This part holds the lower bearing of a swinging grain auger. Two springs push on it, and it presses a switch when the grain pushes too hard.

Datum: the auger's axis, and the bearing's seat, which faces down.
- Bearing: two M10 bolts, 99 mm apart across the frame.
- Shaft: 25.4 mm, entering sideways from the front with its bearings on.
- Leg above, to be joined: a 64 mm wide channel, its flat back 40 mm behind the axis, starting 11 mm above the seat.
- Spring rods: M10, 60 mm to each side, 29 mm up at work, running backward. As the frame swings they tilt by up to 5.5° against the part, and cross it up to 5 mm lower and 1 mm higher. Springs: 22 mm outside, 370 N each when the switch trips, 410 N at the end of the swing.
- Stops: the frame swings back 7° from plumb. At plumb, M10 nuts on the spring rods meet the part from the front. At 7°, the edges of two 6 mm plates, 40 mm to each side, meet its heel, 45 mm behind the axis and 9 mm up.
- Switch plunger, facing the part from behind: 7 mm, 87 mm to one side, 73 mm up.
- Bearing load: up to 1 kN sideways.
- Damp air; 450 a year, three per machine.

Bearing, springs and switch need two faces at right angles, so one 5 mm S235 plate is laser-cut and bent once. The level leg is the bearing's seat. The upstand, 96 mm high overall, lies against the back of the channel and takes the springs.

A 30 mm slot, open to the front, lets the shaft in sideways. The bearing bolts have 11 mm holes.

The spring rods pass through upright slots, 11.5 by 18.5 mm, because the rods tilt and move up and down against the part as the frame swings. Each spring acts 28 mm outside the channel: 410 N × 28 mm over about 320 mm³ gives 36 MPa.

On the switch's side the upstand runs out to 98 mm, 11 mm past the plunger's axis. This striker is about 45 mm high opposite the plunger, so it still covers it as the frame swings. The part is plated after welding.

The model, in FreeCAD:

```python
"""Bearing foot.

The origin is the pivot of the swinging frame, 77 mm behind the auger's axis and 381 mm above the bearing's seat; x runs backward and z up.
"""

import FreeCAD as App
import Part
from FreeCAD import Vector

CLEAR = {4: 4.5, 5: 5.5, 6: 6.6, 8: 9, 10: 11, 12: 13.5}
PLATE_T = 6
PLATE_Y = 40
SWITCH = (28, 18, 50)
SWITCH_OFF = 35
SWITCH_Y = PLATE_Y + PLATE_T / 2 + SWITCH_OFF + SWITCH[1] / 2
AUGER_X = -77
DECK_X = (-122, 215)
SHAFT_SLOT = 30  # open to the front, so that the auger swings in and out with its bearings on it
LEG_X = -37
FOOT_T, FOOT_Z, FOOT_W, FOOT_TOE, FOOT_TOP = 5, -376, 152, -113, -285
STRIKER_END, STRIKER_H = SWITCH_Y + 11, 40
SPRING_Y = 60
SPRING_Z = -352
UNIT_BOLTS = 99


def outline(points, depth):
    """A polygon, extruded."""
    return Part.Face(Part.makePolygon(points + points[:1])).extrude(depth)


def slot(a, b, width, depth):
    """A slot between two centres, as a tool to cut with."""
    end = (b - a).normalize() * (width / 2)
    side = depth.cross(b - a).normalize() * (width / 2)
    edges = [
        Part.LineSegment(a + side, b + side).toShape(),
        Part.Arc(b + side, b + end, b - side).toShape(),
        Part.LineSegment(b - side, a - side).toShape(),
        Part.Arc(a - side, a - end, a + side).toShape(),
    ]
    return Part.Face(Part.Wire(edges)).extrude(depth)


# its upstand takes the springs and strikes the switch
section = [
    (FOOT_TOE, FOOT_Z - FOOT_T),
    (LEG_X + FOOT_T, FOOT_Z - FOOT_T),
    (LEG_X + FOOT_T, FOOT_TOP),
    (LEG_X, FOOT_TOP),
    (LEG_X, FOOT_Z),
    (FOOT_TOE, FOOT_Z),
]
foot = outline([Vector(x, -FOOT_W / 2, z) for x, z in section], Vector(0, FOOT_W, 0))

# bend, its inside radius one thickness
for x, z, radius in ((LEG_X, FOOT_Z, FOOT_T), (LEG_X + FOOT_T, FOOT_Z - FOOT_T, 2 * FOOT_T)):
    corner = Vector(x, 0, z)
    foot = foot.makeFillet(radius, [e for e in foot.Edges if (e.CenterOfMass - corner).Length < 0.01])

toe = [e for e in foot.Edges if e.BoundBox.XMax < FOOT_TOE + 0.01 and e.BoundBox.YLength < 0.01]
foot = foot.makeChamfer(16, toe)

# striker
striker = [
    (0, FOOT_TOP),
    (STRIKER_END, FOOT_TOP),
    (STRIKER_END, FOOT_TOP - STRIKER_H),
    (FOOT_W / 2, FOOT_TOP - STRIKER_H - 12),
    (0, FOOT_TOP - STRIKER_H - 12),
]
foot = foot.fuse(outline([Vector(LEG_X, y, z) for y, z in striker], Vector(FOOT_T, 0, 0))).removeSplitter()
top = [e for e in foot.Edges if e.BoundBox.ZMin > FOOT_TOP - 0.01 and e.BoundBox.YLength < 0.01]
foot = foot.makeChamfer(10, top)

# the auger's way into the plate
foot = foot.cut(slot(Vector(DECK_X[0], 0, FOOT_Z), Vector(AUGER_X, 0, FOOT_Z), SHAFT_SLOT, Vector(0, 0, -2 * FOOT_T)))

for side in (-1, 1):
    foot = foot.cut(Part.makeCylinder(CLEAR[10] / 2, 4 * FOOT_T, Vector(AUGER_X, side * UNIT_BOLTS / 2, FOOT_Z - 2 * FOOT_T)))
    low = Vector(LEG_X, side * SPRING_Y, SPRING_Z - 1.5 - 7 / 2)
    foot = foot.cut(slot(low, low + Vector(0, 0, 7), 11.5, Vector(FOOT_T, 0, 0)))

result = foot.removeSplitter()
Part.show(result)
```
